On top of a cargo drone, a 1.35 kg battery pack lies on a smooth flat plate under two hand-tightened straps. Something between them must stop the pack from creeping when a landing jolts it sideways at 1 g, which is 13 N. The pack measures 68 × 170 mm underneath with 3 mm rounded edges, the straps cross it 30 mm either side of the middle and pass down close beside it, and the plate has three openings of 44 × 32 mm under the pack, at the middle and 60 mm fore and aft. Packs are changed after every flight, in dry weather; the yearly need is 300.

Friction has to do the work. With a coefficient of about 0.6 between rubber and the pack's wrap, 13 N sideways needs 22 N of pressure. The pack's weight gives 13 N, so the straps add only 9 N, easily reached by hand.

EPDM stands sun and weather. I cut it from 1 mm sheet, thick enough to grip and thin enough to add little height or mass, and glue it to the plate so that it stays there when packs are changed.

The pad is 60 × 150 mm. The pack's flat underside is only 62 mm wide between its rounded edges, so anything wider would touch nothing and could catch on the straps. Along its length it covers the middle opening and all but the last 1 mm of the outer two. It sticks to 8 mm of plate on each side of the openings and to the 28 mm between them. Its corners are rounded 2 mm, so they do not lift.

The part in CadQuery (millimetres):

```python
"""Battery pad."""

import cadquery as cq

PACK_W = 68
PACK_L = 170
PACK_PAD_T = 1  # keeps the pack from sliding


def make_battery_pad():
    return (
        cq.Workplane("XY")
        .rect(PACK_W - 8, PACK_L - 20)
        .extrude(PACK_PAD_T)
        .edges("|Z")
        .fillet(2)
    )


result = make_battery_pad()
```
